Three ports on the heads of our photoresist pump have to connect to standard 3/8 inch compression fittings. I need a short adapter that suits all three.

On the port side there is an M10 x 1 thread, tapped 9 mm deep and drilled 10.5. Its mouth is Ø10.9 and 2 mm deep for an 8.5 x 1.5 O-ring, with a lead-in that opens to Ø11.5. Round it is a flat seat of Ø15 or more, which is the datum.

On the fitting side, the nut's outer end lies 14.5 mm from the datum, and the tube must reach 16.8 mm into it. The ferrules grip a plain outside of 9.525 mm.

Fitters tighten that nut with a spanner, and the adapter must not turn in its port. It carries resist with PGMEA and NMP, normally at 4 bar and at worst 8.6. We use 900 a year.

The stub is a length of tube with a threaded foot, turned from one piece of 316L bar so that there is no joint to leak. The resist side is electropolished.

The length above the seat follows from the fitting: 14.5 + 16.8 = 31.3 mm. Of that, 8.5 is a Ø13.5 collar and the rest is plain Ø9.525 for the ferrules. A Ø6 bore runs right through.

Flats 11 mm across let a second spanner hold the stub while the nut is turned. They start 2 mm above the seat. If they ran right down, they would uncover the port's Ø11.5 lead-in; the full collar covers it and bears on the metal round it.

The O-ring sits on a Ø8.5 neck inside the Ø10.9 mouth. The gap of 1.2 mm squeezes its 1.5 mm cord by 20%. The neck is also the weakest section, with 28.5 mm². At 8.6 bar the port pushes the stub out with 93 x 0.86 = 80 N, which is 3 MPa.

The part in FreeCAD (millimetres):

```python
"""Port stub."""

import FreeCAD as App
import Part
from FreeCAD import Vector

PORT_THREAD = (10, 1)
TUBE_D = 9.525
PASSAGE = 6
PORT_SEAL = (8.5, 1.5)
PORT_MOUTH = 2
PORT_THREAD_L = 7.5
PORT_DEPTH = 10.5
STUB_D = 13.5
STUB_COLLAR = 2
STUB_SHOULDER = 8.5
STUB_FLATS = 11
PORT_STUB_L = 31.3


def profile(*corners):
    """Half section of a round piece, from its (radius, z) corners."""
    points = [Vector(0, r, z) for r, z in corners]
    return Part.Face(Part.makePolygon(points + points[:1]))


def port_end():
    """Corners of the end that screws into a port, from the axis to the shoulder at z = 0."""
    r, root, tip = PORT_THREAD[0] / 2, PORT_SEAL[0] / 2, 0.5 - PORT_DEPTH
    return [(0, tip), (root, tip), (root, -PORT_THREAD_L), (r, r - root - PORT_THREAD_L), (r, -PORT_MOUTH), (root, -PORT_MOUTH), (root, 0)]


length = PORT_STUB_L

r, tube = STUB_D / 2, TUBE_D / 2
section = profile(*port_end(), (r, 0), (r, STUB_SHOULDER - 0.6), (r - 0.6, STUB_SHOULDER), (tube, STUB_SHOULDER),
                  (tube, length - 0.4), (tube - 0.4, length), (0, length))
body = section.revolve(Vector(0, 0, 0), Vector(0, 0, 1), 360)

bore = Part.makeCylinder(PASSAGE / 2, length + PORT_DEPTH + 1, Vector(0, 0, -PORT_DEPTH))
flats = [Part.makeBox(STUB_D, 4, STUB_SHOULDER, Vector(-r, y, STUB_COLLAR))
         for y in (-STUB_FLATS / 2 - 4, STUB_FLATS / 2)]

result = body.cut([bore] + flats)
Part.show(result)
```
